This part carries the upright steering pin of a cart's tail. Heights are from the floor. It passes through a level steel tube, 90 mm wide and 4 mm thick, from 455 to 595 mm. Its top must stay under a plate at 598.8. The pin's 39.95 mm journal turns and slides in two bushes, 40 × 44 × 20. A thrust bearing, 68 across, stands from 410 to 429; on it lies a ring load cell, 69.8 × 44 × 15, which must bear upward on this part. A shaft seal, 70 × 8, closes the bottom at 401. The cell's plug, 10 mm thick, leaves forward at 436.5. A screw head 46 mm from the axis limits the outside above the level tube. Loads are 3 kN upward and 0.8 kN sideways at the floor. 200 a year.

Everything here shares one axis, so it is one turned piece of S355 that can be welded into the level tube. Welding pulls bores out of line, so the seats keep some stock and are bored afterwards.

The outside is 76 mm and the height runs from 400 to 598. From below, a 70 mm bore takes seal, bearing and cell, with 1 mm round the bearing so that it cannot carry side load. The bore ends at 444 in a flat shoulder, where the cell bears. The wall there is only 3 mm, but it ends 11 mm below the level tube and its weld.

The bushes sit in 44 mm seats at the two ends of the remaining length, 132 mm between centres. The side force gives the lower one about 3.6 kN, or 4.5 MPa. Between them the bore is 42 mm: clear of the pin, and a step for each bush. A 12 mm cross hole passes the plug.

The part in CadQuery (millimetres):

```python
"""Steering tube."""

import cadquery as cq

NECK_Z, NECK_D, NECK_BORE, NECK_BUSH = (400, 598), 76, 42, 20  # the kingpin turns and slides in two bushes, which take no thrust
THRUST_Z = 410
THRUST_BORE = 40  # bore of the shaft washer
THRUST_OD = 68  # outside diameter of the housing washer
THRUST_H = 19  # height
LOAD_CELL = (69.8, 44, 15)  # between that bearing and the tube's shoulder, where it weighs the tail
CELL_HOLE_D = 12
THRUST_PLAY = 2
CELL_TOP = THRUST_Z + THRUST_H + LOAD_CELL[2]
CELL_Z, NECK_BUSHES = CELL_TOP - LOAD_CELL[2] / 2, (CELL_TOP + 1, NECK_Z[1] - 1 - NECK_BUSH)


def turned(*profile):
    """A profile of (radius, z), revolved about Z."""
    return cq.Workplane("XZ").polyline(profile).close().revolve(360, (0, 0), (0, 1))


def steering_tube_profile(stock=0):
    """stock: what the lathe leaves in the seats, which are bored once the tube is welded into the tail."""
    (low, high), r, bore = NECK_Z, NECK_D / 2, NECK_BORE / 2
    slide, seat, lead = (THRUST_OD + THRUST_PLAY) / 2 - stock, THRUST_BORE / 2 + bush_wall(THRUST_BORE) - stock, 1 + stock
    lower, upper = NECK_BUSHES[0] + NECK_BUSH, NECK_BUSHES[1]
    return ([(r - 0.5, low), (r, low + 0.5), (r, high - 0.5), (r - 0.5, high)],
            [(slide + lead, low), (slide, low + lead), (slide, CELL_TOP), (seat + lead, CELL_TOP), (seat, CELL_TOP + lead), (seat, lower), (bore, lower),
             (bore, upper), (seat, upper), (seat, high - lead), (seat + lead, high)])


def bush_wall(d):
    """ISO 3547."""
    return 1 if d < 20 else 1.5 if d < 30 else 2


outside, inside = steering_tube_profile()
cell_hole = cq.Workplane("YZ", origin=(0, 0, CELL_Z)).circle(CELL_HOLE_D / 2).extrude(NECK_D)
neck = turned(*outside, *inside[::-1]).cut(cell_hole)

result = neck
```
